A small outrunner motor needs a shaft that carries its rotating bell and propeller. Heights are from the outer face of the upper bearing.

- Two bearings, 2 mm bore, inner rings 2.9 mm outside. The lower one's outer face is 13.2 mm below the datum.
- The bell's cap has a 2.00 mm bore, 17.1 mm long. Its underside must sit 0.5 mm above the datum, however hard it is assembled, and stay fixed.
- Below the lower bearing come a 0.3 mm shim and a DIN 6799 size 1.5 clip, 0.4 mm thick, with 0.1 mm end play.
- 3.2 mm of depth is free under the lower bearing, in a 5 mm hole.
- Up to 42,000 rpm, with 5 N of thrust pulling upward, outdoors on grass that may be damp.
- With the clip off, the bell pulls out by hand.
- 8,000 a year.

End play must not depend on how far the cap is pressed, so the shaft has its own stop: a collar 0.5 mm thick. At 2.9 mm across it matches the bearing's inner ring and stays off the shield.

Above the collar the shaft is 2.02 mm, a 0.02 mm press in the cap over 8.1 mm. Below it the shaft is 2.00 mm, a push fit that lets the bell come out.

The clip's groove is 1.5 mm in diameter and 0.45 mm wide, with 1 mm of shaft beyond it. The 5 N thrust puts only 5 / 1.77 = 3 N/mm² on the groove's section, so wear decides the material. Stainless 420 can be hardened and resists damp grass. The blank is turned and grooved from wire, hardened, then plunge-ground on both sides of the collar.

The model, in FreeCAD:

```python
"""Motor shaft. Its collar stops the cap and sets the end play with the clip's groove, whatever the press.
z = 0 is the motor's mounting face; the brief's datum, the outer face of the upper bearing, is at z = 13.4."""

import FreeCAD as App
import Part
from FreeCAD import Vector

TUBE_TOP = 12.8
BEARING_FLANGE_T = 0.6
RACE_D = 2.9
BEARING_POCKET = 0.8
COLLAR_D, COLLAR_T = RACE_D, 0.5  # the cap is pressed up to the shaft's collar, which stands on the upper inner ring
SHIM_T = 0.3
END_PLAY = 0.1
CAP_Z = TUBE_TOP + BEARING_FLANGE_T + COLLAR_T
SHAFT_D, SHAFT_PRESS, SHAFT_FROM, SHAFT_TO = 2, 2.02, -1.6, 22
CLIP_GROOVE = 1.5
CLIP_T = 0.4
GROOVE_W = 0.45
LOWER_BEARING_Z = BEARING_POCKET - BEARING_FLANGE_T
CLIP_Z = LOWER_BEARING_Z - END_PLAY - SHIM_T - CLIP_T
EDGE = 0.2  # lead-in on small turned pieces


def turned(profile):
    """A solid of revolution about z from corners (radius, z)."""
    points = [Vector(x, 0, z) for x, z in profile]
    face = Part.Face(Part.makePolygon(points + points[:1]))
    return face.revolve(Vector(0, 0, 0), Vector(0, 0, 1), 360)


r, press, groove = SHAFT_D / 2, SHAFT_PRESS / 2, CLIP_GROOVE / 2
shaft = turned([(0, SHAFT_FROM), (r - EDGE, SHAFT_FROM), (r, SHAFT_FROM + EDGE), (r, CLIP_Z), (groove, CLIP_Z), (groove, CLIP_Z + GROOVE_W),
                (r, CLIP_Z + GROOVE_W), (r, CAP_Z - COLLAR_T), (COLLAR_D / 2, CAP_Z - COLLAR_T), (COLLAR_D / 2, CAP_Z), (press, CAP_Z),
                (press, SHAFT_TO - EDGE), (press - EDGE, SHAFT_TO), (0, SHAFT_TO)])

result = shaft
Part.show(result)
```
